This is the outer side and top of the box beam that carries a robot's right track. A flat 3 mm plate, welded on later, closes its inner side. Datum: x forward, z up from the ground, y from the track's middle plane.

- Two bogies pivot on M10 screws at x −153 and 247, z 113. Their 60 mm sleeves are clamped between the beam's walls. Each carries 800 N, three times that in shocks.
- Two carrier rollers, 20 mm wide and 60 mm in diameter, sit at x −260 and 110 with centres at z 276. Their axles take M4 screws from above at y ±17.
- A spanner must reach a tension screw's head, which travels between x −16 and 47 at z 222, and its jam nut at x −22 to −16. A hex key must reach screws on the inner plate at x 248 and 312, z 231.
- Room: wheels begin at y ±38, the track's lugs hang to z 284, and the sprocket at x 471, z 200 has a radius of 106 mm.
- Mud and rain; 100 a year.

With the sleeve ends at y ±30, a 3 mm wall puts the outer face at 33, 5 mm clear of the wheels. A tripled shock puts 1,200 N on this wall's pivot hole: 1,200 / (10 × 3) = 40 MPa in S235.

Side and top are one laser-cut sheet with a single bend, so the beam's upper outer edge needs no weld. The top lies at z 278, 6 mm under the lugs. The front end is scooped to a 119 mm radius, 13 mm clear of the sprocket.

Each roller stands in a slot in the top. Two tabs leave 20.5 mm between them, which locates the roller sideways; its screws sit just behind them. The rear slot runs out of the top's end.

A 76 × 46 mm window admits the spanner, with two nut holes beside it for a cover. Two of the ten slanted slots lie in front of the inner plate's screws. The other large openings lighten the sheet.

CAD program (CadQuery, mm):

```python
"""Track frame right."""

from math import cos, pi

import cadquery as cq

FRAME_T = 3
EDGE_BREAK, SHORTEST_BREAK = 0.3, 10  # open edges of sheets and tubes that are too large to tumble are brushed
CLEARANCE = {3: 3.4, 4: 4.5, 5: 5.5, 6: 6.6, 8: 9, 10: 10.5, 12: 13}
CLINCH = {4: (5.4, 7.9, 2), 5: (6.4, 8.7, 2), 6: (8.75, 11, 4), 8: (10.5, 12.7, 5.5)}  # hole, body, height
BOGIE_X = (-153, 247)
BOGIE_Z = 113
FRAME_HALF, FRAME_TOP, FRAME_REAR, FRAME_FRONT, FRAME_SCOOP = 33, 278, -268, 336, 119
FRAME_INSIDE = FRAME_HALF - FRAME_T
FRAME_EDGE = [(372, 254), (372, 150), (305, 130, 10), (268, 96, 8), (226, 96, 8), (195, 128, 10), (128, 142, 10), (105, 168, 4), (-10, 168, 4),
              (-28, 142, 10), (-100, 130, 10), (-132, 96, 8), (-174, 96, 8), (-208, 130, 10), (-268, 142, 10), (-300, 210, 10), (-300, 255, 6)]
SLANT_X, SLANT_Z, SLANT = (-265, -214, -165, -111, -67, 100, 154, 200, 248, 312), 231, (44, 14)
FRAME_SLOTS = [(-222, 179, 82, 35), (-78, 180, 82, 35), (177, 182, 86, 37), (312, 186, 52, 30),
               (-147, 188, 38, 20), (253, 188, 38, 20), (-147, 163, 28, 12), (253, 163, 28, 12)]
FRAME_HOLES = [(109, 198, 25), (130, 249, 10), (-191, 137, 10), (287, 137, 10), (-172, 174, 4), (226, 174, 4),
               (-200, 262, 5), (19, 262, 5), (150, 262, 5), (201, 262, 5)]
COVER_X = 9
COVER_Z = 221
COVER_SCREW = 50
COVER_WINDOW = (76, 46)
ROLLER_X = (-260, 110)
ROLLER_HALF = 10
ROLLER_SCREW_Y = 17
ROLLER_SLOT = (84, 26)
ROLLER_TAB = 16
SPROCKET_X = 471
SPROCKET_Z = 200

# The bend has an inner radius of one sheet thickness
BEND_R = 2 * FRAME_T
BEND_Y, BEND_Z = BEND_R - FRAME_HALF, FRAME_TOP - BEND_R


def at_bend(corner, top_x):
    """Where the slanted edge from a corner to the top of the cheek meets the bend."""
    x, z = corner[:2]
    return top_x + (x - top_x) * BEND_R / (FRAME_TOP - z), BEND_Z


# Cheek
FRAME_CHEEK = [at_bend(FRAME_EDGE[-1], FRAME_REAR), at_bend(FRAME_EDGE[0], FRAME_FRONT), *[corner[:2] for corner in FRAME_EDGE]]
frame = cq.Workplane("XZ", origin=(0, -FRAME_INSIDE, 0)).polyline(FRAME_CHEEK).close().extrude(FRAME_T)
for x, z, radius in [corner for corner in FRAME_EDGE if len(corner) > 2]:
    frame = frame.edges(cq.selectors.NearestToPointSelector((x, FRAME_T / 2 - FRAME_HALF, z))).fillet(radius)

# Bend and top flange
outer, inner = BEND_R * cos(pi / 4), (BEND_R - FRAME_T) * cos(pi / 4)
flange = (
    cq.Workplane("YZ", origin=(FRAME_REAR, 0, 0))
    .moveTo(-FRAME_HALF, BEND_Z)
    .threePointArc((BEND_Y - outer, BEND_Z + outer), (BEND_Y, FRAME_TOP))
    .lineTo(FRAME_INSIDE, FRAME_TOP)
    .lineTo(FRAME_INSIDE, FRAME_TOP - FRAME_T)
    .lineTo(BEND_Y, FRAME_TOP - FRAME_T)
    .threePointArc((BEND_Y - inner, BEND_Z + inner), (-FRAME_INSIDE, BEND_Z))
    .close()
    .extrude(FRAME_FRONT - FRAME_REAR)
)
frame = frame.union(flange)

# Cheek openings
openings = (
    cq.Workplane("XZ")
    .pushPoints([(SPROCKET_X, SPROCKET_Z)])
    .circle(FRAME_SCOOP)
    .pushPoints([(x, BOGIE_Z) for x in BOGIE_X])
    .circle(CLEARANCE[10] / 2)
    .pushPoints([(x, SLANT_Z) for x in SLANT_X])
    .slot2D(*SLANT, 45)
    .pushPoints([(COVER_X - COVER_SCREW, COVER_Z), (COVER_X + COVER_SCREW, COVER_Z)])
    .circle(CLINCH[4][0] / 2)
)
for x, z, length, width in FRAME_SLOTS:
    openings = openings.pushPoints([(x, z)]).slot2D(length, width)
for x, z, diameter in FRAME_HOLES:
    openings = openings.pushPoints([(x, z)]).circle(diameter / 2)
frame = frame.cut(openings.extrude(FRAME_HALF))

window = (  # spanner window
    cq.Workplane("XZ", origin=(COVER_X, 0, COVER_Z))
    .rect(*COVER_WINDOW)
    .extrude(FRAME_HALF)
    .edges("|Y")
    .fillet(8)
)
frame = frame.cut(window)

# Roller slots
top = cq.Workplane("XY", origin=(0, 0, FRAME_TOP))
rollers = [(x, 0) for x in ROLLER_X]  # two tabs in each roller's slot locate its inner ring
tabs = top.pushPoints(rollers).rect(ROLLER_TAB, 2 * FRAME_HALF).extrude(-FRAME_T)
rings = top.pushPoints(rollers).rect(ROLLER_TAB, 2 * ROLLER_HALF + 0.5).extrude(-FRAME_T)
slots = top.pushPoints(rollers).rect(*ROLLER_SLOT).extrude(-FRAME_T).cut(tabs).union(rings)
screws = (
    top.pushPoints([(x, y) for x in ROLLER_X for y in (-ROLLER_SCREW_Y, ROLLER_SCREW_Y)])
    .circle(CLEARANCE[4] / 2)
    .extrude(-FRAME_T)
)
frame = frame.cut(slots).cut(screws)

open_holes = [diameter for _, _, diameter in FRAME_HOLES]


def lies_open(edge):
    """The long cut edges and those of the open round holes, without the lines where the bend begins and ends."""
    if edge.IsClosed():
        return round(2 * edge.radius(), 2) in open_holes
    center = edge.Center()
    bends = abs(center.y - BEND_Y) < 0.01 or abs(center.z - BEND_Z) < 0.01
    return edge.Length() > SHORTEST_BREAK and not bends


result = frame.edges().filter(lies_open).chamfer(EDGE_BREAK)
```
